Fixed internal gear for a small planetary reducer in a toy. Each reducer has three stages with the same ring, so the yearly need is 180,000.

Take the shaft's axis as datum. Three acetal planets, 17 teeth of module 0.4, shifted −0.3, orbit at 5.4 mm; their tips reach out to 9.04 mm. The sun has 10 teeth, and the stage must give 5.4:1. A carrier plate 15.2 mm across also turns inside the ring.

The two halves of the case close round a channel centred on the axis, 21.0 mm high and 21.2 mm wide. The three rings stand end to end in 17.25 mm of its length and mustn't turn. The slowest stage puts 0.016 N m on its ring.

A ratio of 5.4 with a 10-tooth sun means 44 teeth here: 1 + 44 / 10. The cavities between the teeth reach a radius of 9.16 mm, 0.12 mm beyond the planets' tips, and the teeth end at 8.48, well clear of the carrier.

The case is square inside, so the ring's outside is an octagon, 20.9 mm across its flats. Four of its flats lie against the channel and stop it turning, with no keys or screws. The load is small: 0.016 / 0.0088 = 1.8 N shared by three planets. The thinnest wall, at the middle of a flat, is 1.3 mm.

Each ring is 5.7 mm long, so three fill 17.1 mm of the channel and leave 0.15 mm for tolerance. I mould it in nylon, a good partner for acetal planets. The outside is drafted both ways from its middle, and reads the same from either end, so it can't be put in upside down.

The model, in CadQuery:

```python
"""Ring gear."""

import math
import cadquery as cq

DRAFT = 0.6
PRESSURE_ANGLE = math.radians(20)
PLANET_MODULE = 0.4
RING_T = 44
PLANET_SHIFT = 0.3
RING_FLATS = 20.9
RING_TURN = 45
STAGE_STEP = 5.7


def polar(radius, angle):
    return radius * math.cos(math.radians(angle)), radius * math.sin(math.radians(angle))


def toothed(plane, teeth, module, shift=0.0, backlash=0.2, tip=1.0, root=1.25):
    """An involute gear's outline, with its first tooth on +x; backlash, tip and root are in modules."""
    pitch_r = module * teeth / 2
    base_r, tip_r, root_r = pitch_r * math.cos(PRESSURE_ANGLE), pitch_r + module * (tip + shift), pitch_r - module * (root - shift)
    mid_r = 0.6 * root_r + 0.4 * tip_r

    def flank(radius, side, k):
        roll = math.acos(min(base_r / radius, 1))
        half = (math.pi / 2 + 2 * shift * math.tan(PRESSURE_ANGLE) - backlash / 2) / teeth + math.tan(PRESSURE_ANGLE) - PRESSURE_ANGLE - math.tan(roll) + roll
        return polar(radius, k * 360 / teeth + side * math.degrees(half))

    shape = plane.moveTo(*flank(root_r, -1, 0))
    for k in range(teeth):
        if k > 0:
            shape = shape.lineTo(*flank(root_r, -1, k))
        shape = (
            shape.threePointArc(flank(mid_r, -1, k), flank(tip_r, -1, k))
            .lineTo(*flank(tip_r, 1, k))
            .threePointArc(flank(mid_r, 1, k), flank(root_r, 1, k))
        )
    return shape.close()


def make_ring_gear():
    corner_r = RING_FLATS / 2 / math.cos(math.radians(22.5))
    ring = (
        cq.Workplane("XY")
        .polyline([polar(corner_r, 22.5 + 45 * k) for k in range(8)])  # its flats key it in the case
        .close()
        .extrude(STAGE_STEP / 2, taper=DRAFT)
        .mirror("XY", union=True)
    )
    teeth = toothed(
        cq.Workplane("XY").transformed(rotate=(0, 0, -RING_TURN)),
        RING_T, PLANET_MODULE, -PLANET_SHIFT, backlash=-0.25, tip=1.2, root=0.5,
    ).extrude(STAGE_STEP / 2, both=True)
    return ring.cut(teeth)


result = make_ring_gear()
```
